Behind a robot's forearm drive the casing has an opening 84 mm wide, and 1,500 covers a year are needed for it. Take the middle of the cover's four screws as datum, x across and y down. The opening runs from y = -56 to 53, and the M5 threads lie at x = ±52, y = ±28 in a flat face. The end of a motor, about 40 mm square, stands 14 mm out of that face, centred at y = -22. Its encoder socket, 9 mm thick, points down as far as y = 13.5 and stands 4.5 mm out of the face. The cover also carries a panel socket for the valve lead, with an M16 x 1.5 thread that reaches 8 mm behind its seat and a 20 mm nut from inside. The surroundings are dusty, with occasional splashes, and hands will pull at the plug.

Motor and socket compete for the same small space, so they sit one above the other. The socket's 16.5 mm hole is at y = 22, 44 mm from the motor's middle, which leaves about 12 mm between the motor's square end and the corners of the nut. The encoder socket reaches under the nut, but the M16 thread ends 24 mm from the face, 19.5 mm clear of it.

The cover is 124 x 126 mm with 32 mm corners, enough to overlap the opening all round. It is 32 mm high with a 4 mm wall, so the roof's inside is 28 mm from the face and 14 mm behind the motor. The socket's lead can turn there.

A356 cast in a permanent mould gives a stiff seat for a plug that gets pulled. The flanks lean 12° for release and the upper edge is rounded 16 mm. Four niches put the M5 heads on ears 3.5 mm thick. Only the rim is faced and the holes drilled before painting.

There are 104 mm between the screws across the top, and a rim laid metal on metal would let splashes and fine dust in there. So a 2 mm bead of silicone sealant goes round the rim, inside the screw holes, each time the cover is fitted. It is a neutral-curing one, whose vapour spares the contacts inside. It seals without the even pressure that a gasket wants, so four screws are enough. Their threads lie outside the bead, and thread locker closes them. Whoever takes the cover off scrapes both faces clean before laying a new bead.

The model, in build123d:

```python
"""Rear cover."""

import cmath
import math
from typing import NamedTuple
from build123d import *

def grid(us, vs):
    return [(u, v) for u in us for v in vs]


def oblong(u0, v0, u1, v1, r=0):
    return [(u0, v0, r), (u1, v0, r), (u1, v1, r), (u0, v1, r)]


def both(size, about=0):
    return about - size, about + size


DIE_STOCK = 1  # on the rims of die-cast covers
DRAFT = 1.5
PITCH = {3: 0.5, 4: 0.7, 5: 0.8, 6: 1, 8: 1.25, 10: 1.5, 12: 1.75}  # ISO metric coarse
CLEAR = {3: 3.4, 4: 4.5, 5: 5.5, 6: 6.6, 8: 9, 10: 11, 12: 13.5}  # ISO 273 medium
HEAD = {4: 7, 5: 8.5, 6: 10, 8: 13, 10: 16, 12: 18}  # ISO 4762
REAM_STOCK, REAM_OVER = 0.2, 0.8  # how much smaller and deeper a reamed hole is drilled
LARGEST_DRILL = 25  # the core of a larger thread is bored
NECK_ANGLE = 45
BACK_COVER = oblong(-62, -63, 62, 63, 32)
BACK_COVER_H = 32
BACK_COVER_SCREWS, BACK_SOCKET = grid(both(52), both(28)), (0, 22)
COVER_WALL, COVER_EAR = 4, 3.5


def spot(way, level, u=0, v=0):
    """The point at a level along the axis of way ("+X", "-Y", "Z"); u and v are its other two coordinates, in the order x, y, z."""
    point = [u, v]
    point.insert("XYZ".index(way[-1]), level)
    return Vector(*point)


def sense(way):
    return -1 if way[0] == "-" else 1


def moved(places, by):
    return [(p[0] + by[0], p[1] + by[1], *p[2:]) for p in places]


def corners(outline, inset=0):
    """Start, end, centre and signed radius of each corner of an outline [(u, v, radius), ...], set in by inset."""
    points = [complex(*p[:2]) for p in outline]
    hand = math.copysign(1, sum((a.conjugate() * b).imag for a, b in zip(points, points[1:] + points[:1])))
    found = []
    for before, point, after, given in zip(points[-1:] + points, points, points[1:] + points[:1], outline):
        come, go = (point - before) / abs(point - before), (after - point) / abs(after - point)
        turn = cmath.phase(go / come)
        point += 1j * hand * (come + go) / abs(come + go) * inset / math.cos(turn / 2)
        radius = max(given[2] - inset * math.copysign(1, turn * hand), 0.5) if len(given) > 2 and given[2] else 0
        reach, radius = radius * math.tan(abs(turn) / 2), math.copysign(radius, turn)
        found.append((point - come * reach, point + go * reach, point - come * reach + 1j * come * radius, radius))
    return found


def contour(way, level, outline, inset=0):
    """The outline as a wire of lines and arcs, square to way."""
    edges, turns = [], corners(outline, inset)
    for (start, end, centre, radius), (following, *_) in zip(turns, turns[1:] + turns[:1]):
        if radius:
            middle = centre + abs(radius) * (start + end - 2 * centre) / abs(start + end - 2 * centre)
            edges.append(Edge.make_three_point_arc(*(spot(way, level, p.real, p.imag) for p in (start, middle, end))))
        if abs(following - end) > 1e-6:
            edges.append(Edge.make_line(*(spot(way, level, p.real, p.imag) for p in (end, following))))
    return Wire(edges)


def prism(way, outline, start, end, inset=0):
    return Solid.extrude(Face(contour(way, start, outline, inset)), spot(way, end - start))


def drafted(way, outline, parting, *ends, draft=DRAFT, inset=0):
    """A prism that narrows from the parting toward each end."""
    slope = math.tan(math.radians(draft))
    return Solid.make_loft([contour(way, level, outline, inset + abs(level - parting) * slope) for level in sorted((parting, *ends))], ruled=True)


def turned(way, profile, at=(0, 0)):
    """A profile [(radius, level, corner radius), ...] revolved about the axis of way through at."""
    plane = Plane(spot(way, 0, *at), x_dir=spot(way, 0, 1, 0), z_dir=spot(way, 0, 1, 0).cross(spot(way, 1)))
    return Solid.revolve(Face(plane * contour("Z", 0, profile)), 360, Axis(plane.origin, spot(way, 1)))


SLANTED = Plane((0, 0, 0), x_dir=(math.cos(math.radians(NECK_ANGLE)), 0, math.sin(math.radians(NECK_ANGLE))), z_dir=(0, -1, 0))


class Cut(NamedTuple):
    """A machined feature. The tool comes from way, meets metal at top and ends at floor.
    kind: face, pocket, bore (a fit), spigot, back (the far side of a flange), sink (flat-bottomed), keyseat, slot (a fit across its width), drill, ream,
    pin (drilled and reamed to one depth, in a jig) or tap."""
    name: str
    kind: str
    way: str
    top: float
    floor: float
    size: object  # a diameter, an outline, or a thread's diameter and pitch
    at: list = [(0, 0)]
    other: float = 0  # the diameter that is open already; of a spigot or back face, that of its shoulder
    lead: float = 0  # lead-in chamfer

    @property
    def thread(self):
        return self.size if isinstance(self.size, tuple) else (self.size, PITCH[self.size])


HOLES = ("drill", "ream", "pin", "tap")


def removed(cut):
    """The solids that a feature takes away."""
    down, top = -sense(cut.way), cut.top + 0.5 * sense(cut.way) * (cut.kind in ("bore", "spigot", *HOLES))
    if isinstance(cut.size, list):
        return [prism(cut.way, moved(cut.size, at), top, cut.floor) for at in cut.at]
    point = math.tan(math.radians(20))
    if cut.kind in ("tap", "ream"):
        r, less, over = (cut.thread[0] / 2, cut.thread[1], 2 * cut.thread[1]) if cut.kind == "tap" else (cut.size / 2, REAM_STOCK, REAM_OVER)
        core, deep = r - less / 2, cut.floor + down * over
        profile = [(0, top), (r, top), (r, cut.floor), (core, cut.floor), (core, deep), (0, deep + down * core * point * (2 * core <= LARGEST_DRILL))]
    elif cut.kind in ("spigot", "back"):
        r = cut.size / 2
        mouth = [(r - cut.lead - 0.5, top), (r, cut.top + down * cut.lead)] if cut.lead else [(r, top)]
        profile = [*mouth, (r, cut.floor), (cut.other / 2, cut.floor), (cut.other / 2, top)]
    else:
        r = cut.size / 2
        mouth = [(r + cut.lead, top), (r + cut.lead, cut.top), (r, cut.top + down * cut.lead)] if cut.lead else [(r, top)]
        profile = [(0, top), *mouth, (r, cut.floor), (0, cut.floor + down * r * point * (cut.kind in HOLES))]
    return [turned(cut.way, profile, at) for at in cut.at]


def machine(cuts):
    """Takes the features off the part that is being built: faces and bores side by side, then the holes."""
    sides = {}
    for cut in sorted(cuts, key=lambda cut: cut.kind in HOLES):
        sides.setdefault(cut.kind in HOLES or cut.way, []).extend(removed(cut))
    for tools in sides.values():
        add(tools, mode=Mode.SUBTRACT, clean=False)


class Cover(NamedTuple):
    outline: list
    height: float
    lean: float  # of its flanks, in degrees
    edge: float
    screws: list
    screw: int
    facet: tuple = ()


REAR_COVER = Cover(BACK_COVER, BACK_COVER_H, 12, 16, BACK_COVER_SCREWS, 5)  # its rim is fitted on a bead of silicone, inside the screw holes


def dome(cover, wall=0):
    """The outside of a cover with the stock on its rim, or the room under it."""
    slope = math.tan(math.radians(cover.lean))
    with BuildPart() as shape:
        add(drafted("Z", cover.outline, -DIE_STOCK, cover.height - wall, draft=cover.lean, inset=wall * math.hypot(1, slope) - DIE_STOCK * slope))
        fillet(shape.faces().sort_by(Axis.Z)[-1].edges(), cover.edge - wall)
        if cover.facet:
            down = Vector(SLANTED.x_dir.Z, -SLANTED.x_dir.X)
            normal = down * cover.height + Vector(0, 0, cover.facet[1] - cover.facet[0])
            split(bisect_by=Plane(down * cover.facet[1], z_dir=normal).offset(-wall), keep=Keep.BOTTOM)
    return shape.part


def niches(cover, wall, floor):
    """The recesses for the screws, each open toward the nearest edge; with wall, the far side of their walls."""
    rim, found = contour("Z", 0, cover.outline), []
    half = HEAD[cover.screw] / 2 + 1 + wall
    for at in cover.screws:
        outward = complex(*list(rim.closest_points(Vertex(*at, 0))[0])[:2]) - complex(*at)
        plan = [complex(*at) + outward / abs(outward) * complex(u, v) for u, v in ((-half, -half), (30, -half - 8), (30, half + 8), (-half, half))]
        found.append(drafted("Z", [(p.real, p.imag, half) for p in plan], floor, cover.height + 1, draft=-3))
    return found


def cover_outside(cover):
    with BuildPart() as outside:
        add(dome(cover))
        add(niches(cover, 0, COVER_EAR), mode=Mode.SUBTRACT)
    return outside.part


def cover_room(cover):
    with BuildPart() as room:
        add(dome(cover, COVER_WALL))
        add(niches(cover, COVER_WALL, -DIE_STOCK - 1), mode=Mode.SUBTRACT)
    return room.part


def cover_cuts(cover):
    us, vs = [p[0] for p in cover.outline], [p[1] for p in cover.outline]
    return [Cut("rim", "face", "-Z", -DIE_STOCK - 0.5, 0, oblong(min(us) - 4, min(vs) - 4, max(us) + 4, max(vs) + 4)),
            Cut("screw holes", "drill", "-Z", 0, COVER_EAR + 1, CLEAR[cover.screw], cover.screws)]


REAR_COVER_CUTS = [*cover_cuts(REAR_COVER), Cut("valve socket", "drill", "-Z", BACK_COVER_H - COVER_WALL, BACK_COVER_H + 1, 16.5, [BACK_SOCKET])]
cover = REAR_COVER
cuts = REAR_COVER_CUTS

with BuildPart() as piece:
    add(cover_outside(cover))
    add(cover_room(cover), mode=Mode.SUBTRACT)
    machine(cuts)

result = piece.part
```
